In a peristaltic pump head, three rollers orbit the drive shaft between two end plates. This is the end plate.

- Shaft: a knurled seat 14.04 mm across, ending at a 16 mm shoulder. The plate is pressed on and must turn with the shaft.
- Roller axles: three, 4.00 mm across, pressed in, 120° apart on a 16 mm radius about the shaft.
- The plate turns in a round well 40 mm across. From the shoulder to the well's floor there is 2.5 mm at the tighter end.
- Each roller takes up to 150 N from the tube, shared by two plates. Drive torque is up to 1.26 Nm at 400 rpm.
- Media may leak onto it, and it is wiped with ethanol.
- Two go in each pump: 6,000 a year.

A flat plate with four accurate holes is laser work, finished by reaming. I use 304 stainless, because leaked media would rust plain steel. The laser cuts the centre small, and all the holes are then drilled and reamed in one jig, which keeps the three axles true to the shaft.

The plate is 2 mm thick, leaving 0.5 mm to the well's floor. An axle's share of 75 N on a hole 4 mm across and 2 mm long is 9 MPa, so thickness isn't the limit.

The diameter is 39 mm. That leaves 0.5 mm all round in the well and 1.5 mm of metal outside each axle hole, the narrowest place; a smaller disc would thin it further.

The centre is 14.00 mm, so the knurl bites by 0.04 mm. The axle holes are 3.98 mm for a 0.02 mm press.

The model, in OpenSCAD:

```openscad
// Rotor disc.

$fn = 96;

DISC_SEAT_D = 14;
DISC_D = 39;
DISC_T = 2;
ROLLER_ORBIT = 16;
AXLE_D = 4;
ROLLERS_AT = [for (a = [0, 120, 240]) [ROLLER_ORBIT * sin(a), ROLLER_ORBIT * cos(a)]];
PRESS = 0.02;

module disc() {
    linear_extrude(DISC_T)
        difference() {
            circle(d = DISC_D);
            circle(d = DISC_SEAT_D);
            for (p = ROLLERS_AT)
                translate(p) circle(d = AXLE_D - PRESS);
        }
}

disc();
```
